The front upright of a serving robot has two structural posts, a flat cover toward the trays and this shell toward the outside. Customers stick their label on it.

- Datum: the robot's vertical axis and the floor; the shell is in front.
- It stands on the base at height 388; a canopy begins at 1,050. Both follow a radius of about 248 mm there.
- The cover's outer face is flat, 213.5 mm ahead of the axis and 239 mm wide.
- Tapping screws, 2.9 mm, come through the cover 86 mm to each side at heights 472, 587, 792 and 997. Two more come on the centre line at 587 and 792, out of tubes that end 227.5 mm ahead of the axis.
- Posts: 16 mm deep from the cover's face, 30 to 70 mm to each side. Cables run between them.
- A plain area of 200 x 300 mm, without screws.
- People push the robot here with up to 50 N.
- 2,000 a year.

Screws would spoil the label's side, so all ten come from the cover's side and end in blind bosses. The rest is a shallow trough: moulded ABS, 3 mm thick, drawn straight forward.

Its outside continues the 248 mm radius of base and canopy. It is 241 mm wide and runs from 388 to 1,048 mm, which leaves a 1.8 mm joint under the canopy. All of that face is plain, far more than the label asks. At the posts' outer corners about 5 mm stays free inside.

The side bosses are 6 mm across at the tip and reach from the curved wall to the cover's face, about 16 mm. The two middle ones start further out, where the cover's tubes meet them. They tie the widest part of the wall down, so a palm doesn't make it drum. The pilot holes stop 2.2 mm or more short of the outside. The gate is in the middle of one long edge.

The model, in FreeCAD:

```python
"""Spine shell."""

import math
import FreeCAD as App
import Part
from FreeCAD import Vector

WALL = 3
THIN = 2.5
BOSS_D = 6.4
PILOT_D = 2.3
TOP_Z = 388
TRAY_FIRST, TRAY_PITCH = 427, 205
TRAY_ZS = [TRAY_FIRST + k * TRAY_PITCH for k in range(4)]
INNER_X = 210.5  # the faces toward the trays
POST_X = INNER_X + WALL
SPINE_R, SPINE_TOP, SPINE_EDGE, SPINE_GAP = 248, 1050, 4, 1.8
COVER_SCREW_ZS = [TRAY_ZS[0] + 45, TRAY_ZS[1] - 45, TRAY_ZS[2] - 45, TRAY_ZS[3] - 45]
SPINE_SCREW_Y = 86
MIDDLE_SCREW_ZS = COVER_SCREW_ZS[1:3]  # on the spine cover's centre line
MIDDLE_TUBE = 14  # there the cover reaches out to the shell's bosses
HEAD_TOP = 1381
FAR = 700


def tan(degrees):
    return math.tan(math.radians(degrees))


def block(x0, x1, y0, y1, z0, z1):
    return Part.makeBox(x1 - x0, y1 - y0, z1 - z0, Vector(x0, y0, z0))


def drum(r, z0, z1):
    return Part.makeCylinder(r, z1 - z0, Vector(0, 0, z0))


def peg(point, way, d, length, draft):
    """A boss or a core pin; with draft it grows along its way."""
    return Part.makeCone(d / 2, d / 2 + length * tan(draft), length, Vector(*point), Vector(*way))


def pilot(point, way, deep):
    """A cored hole for a 2.9 tapping screw."""
    return peg(point, way, PILOT_D + 0.1, deep, -0.6)


def prism(points, length):
    """A polygon in XY drawn out along Z."""
    corners = [Vector(x, y, 0) for x, y in points]
    return Part.Face(Part.makePolygon(corners + corners[:1])).extrude(Vector(0, 0, length))


def cover_bosses(side, screw_y, room):
    """Bosses in an upright's shell, and their pilot holes."""
    spots = [(side * POST_X, y, z) for y in (-screw_y, screw_y) for z in COVER_SCREW_ZS]
    bosses = [peg(p, (side, 0, 0), BOSS_D - 0.4, 40, 0.7).common(room(1)) for p in spots]
    pilots = [pilot(p, (side, 0, 0), 40).common(room(THIN - 0.3)) for p in spots]
    return bosses, pilots


SPINE_HALF = math.sqrt((SPINE_R - SPINE_EDGE) ** 2 - (INNER_X + SPINE_EDGE) ** 2) + SPINE_EDGE


def spine_body():
    # centre of the rounded edge, and where it runs into the big arc
    cx, cy = -INNER_X - SPINE_EDGE, SPINE_HALF - SPINE_EDGE
    k = SPINE_R / (SPINE_R - SPINE_EDGE)
    tx, ty = cx * k, cy * k

    def at(x, y):
        return Vector(x, y, TOP_Z)

    section = Part.Wire([
        Part.LineSegment(at(-INNER_X, -cy), at(-INNER_X, cy)).toShape(),
        Part.Arc(at(-INNER_X, cy), at(cx, SPINE_HALF), at(tx, ty)).toShape(),
        Part.Arc(at(tx, ty), at(-SPINE_R, 0), at(tx, -ty)).toShape(),
        Part.Arc(at(tx, -ty), at(cx, -SPINE_HALF), at(-INNER_X, -cy)).toShape(),
    ])
    return Part.Face(section).extrude(Vector(0, 0, SPINE_TOP - SPINE_GAP - TOP_Z))


bosses, pilots = cover_bosses(-1, SPINE_SCREW_Y, lambda inset: drum(SPINE_R - inset, 0, HEAD_TOP))
for z in MIDDLE_SCREW_ZS:
    top = (-POST_X - MIDDLE_TUBE, 0, z)
    bosses.append(peg(top, (-1, 0, 0), BOSS_D - 0.4, 40, 0.7).common(drum(SPINE_R - 1, 0, HEAD_TOP)))
    pilots.append(pilot(top, (-1, 0, 0), SPINE_R + top[0] - WALL))

part = spine_body().cut(block(-POST_X, 0, -FAR, FAR, 0, HEAD_TOP))
lip = SPINE_HALF - WALL
hollow = prism([(-POST_X + 1, -lip), (-POST_X + 1, lip), (-SPINE_R, lip - 2), (-SPINE_R, 2 - lip)], HEAD_TOP)
part = part.cut(drum(SPINE_R - WALL, 0, HEAD_TOP).common(hollow))
part = part.multiFuse(bosses).removeSplitter()
part = part.cut(pilots)

result = part.removeSplitter()
Part.show(result)
```
